A driving simulator keeps its electronics under the floor deck, and this part holds them. It lies between two cross tubes of the welded steel base, whose facing sides are 449.2 mm apart. Datum: midway between the tubes on the machine's centre line, x across, y forward, heights from the floor.

Four boards of 120 x 90 mm sit at x = ±150, y = ±105, and one of 130 x 100 mm at the centre, long sides across. Each has M3 holes 5 mm in from its edges. Their undersides are 19.5 mm high. An M4 earth point goes at (-72, 110).

The tubes' undersides are 9.2 mm high, and a rubber mat reaches 5 mm. Cables pass through 35 mm sleeved holes in the tubes at x = ±50 and ±150, centred 34.6 mm high. Side to side, 698 mm is free. The load is the boards and their plugs. Expect dust from shoes. We need 40 a year.

There is little height, so the part is a flat sheet with shallow upturned edges: S235, 1.9 mm thick, laser cut and folded. Steel can be welded straight to the tubes.

The sheet is 460 mm wide, enough for the outer boards' edges at ±210. The lips bring it to 449.2 mm, the full gap, and stand 9.5 mm high for the welds. With the underside at 11.5 mm, the lips would reach 21 mm, but the cable holes begin at 17.1 mm. Each edge is therefore split into five lips, with 35 mm openings at the four cable positions.

Twenty 4.2 mm holes take pressed-in standoffs for the boards, and one of 5.4 mm takes the earth nut. They are drilled after cutting, because a pressed fastener needs a true hole. Board undersides end up 6.1 mm above the sheet, which leaves room for solder joints. The tray clears the mat by 6.5 mm.

The part in FreeCAD (millimetres):

```python
"""Tray. Its lips, by which it is welded in, leave room for the ducts' sleeves.
z = 0 is the sheet's underside, 11.5 above the floor."""

import FreeCAD as App
import Part
from FreeCAD import Vector

SIDES = (-1, 1)  # left, right
BASE_TUBE = 50.8
SEAM_Y, PEDESTAL_Y = 600, 1100  # the deck's seam and front edge, each over a cross tube
DUCT_D, DUCT_X, FEED_X = 35, 150, 50  # holes in the cross tubes, which pass the cylinders' cables and the feeds with their plugs
DUCT_XS = (-DUCT_X, -FEED_X, FEED_X, DUCT_X)
TRAY_W = 460
TRAY_T = 1.9
TRAY_LIP = 9.5
CLINCH_D = 4.2
EARTH_HOLE = 5.4
TRAY_L = PEDESTAL_Y - SEAM_Y - BASE_TUBE
DRIVER_L, DRIVER_W, HUB_L, HUB_W, BOARD_MARGIN = 120, 90, 130, 100, 5
DRIVER_Y = 105
DRIVERS = [(x * DUCT_X, y * DRIVER_Y) for y in SIDES for x in SIDES]


def holes(d, places):
    return [Part.makeCylinder(d / 2, TRAY_T, Vector(u, v, 0)) for u, v in places]


def lip(a, b, y, height, t, r, corner):
    """A plain flange on the edge a-b, height high over its outside."""
    edge = [Vector(a, y, 0), Vector(b, y, 0), Vector(b, y, t), Vector(a, y, t)]
    section = Part.Face(Part.makePolygon(edge + edge[:1]))
    bend = section.revolve(Vector(a, y, t + r), Vector(1, 0, 0), 90)
    flange = Part.makeBox(b - a, t, height - t - r, Vector(a, y + r, t + r))
    corners = [e for e in flange.Edges if e.CenterOfMass.z > height - 0.01 and e.Length < t + 0.01]
    return bend.fuse(flange.makeFillet(corner, corners))


def grid(x, y):
    return [(i * x / 2, j * y / 2) for i in SIDES for j in SIDES]


def board_holes(length, width):
    return grid(length - 2 * BOARD_MARGIN, width - 2 * BOARD_MARGIN)


TRAY_HOLES = [(dx + u, dy + v) for dx, dy in DRIVERS for u, v in board_holes(DRIVER_L, DRIVER_W)] + board_holes(HUB_L, HUB_W)
TRAY_EARTH = (-72, 110)

x, y = TRAY_W / 2, TRAY_L / 2 - 2 * TRAY_T
ends = [-x, *(duct + s * DUCT_D / 2 for duct in DUCT_XS for s in SIDES), x]
tray = Part.makeBox(2 * x, 2 * y, TRAY_T, Vector(-x, -y, 0))
tray = tray.cut(holes(CLINCH_D, TRAY_HOLES) + holes(EARTH_HOLE, [TRAY_EARTH]))
lips = []
for s in SIDES:
    for a, b in zip(ends[::2], ends[1::2]):
        flange = lip(a, b, y, TRAY_LIP, TRAY_T, TRAY_T, corner=2)
        lips.append(flange.rotated(Vector(0, 0, 0), Vector(0, 0, 1), 90 - 90 * s))

result = tray.multiFuse(lips).removeSplitter()
Part.show(result)
```
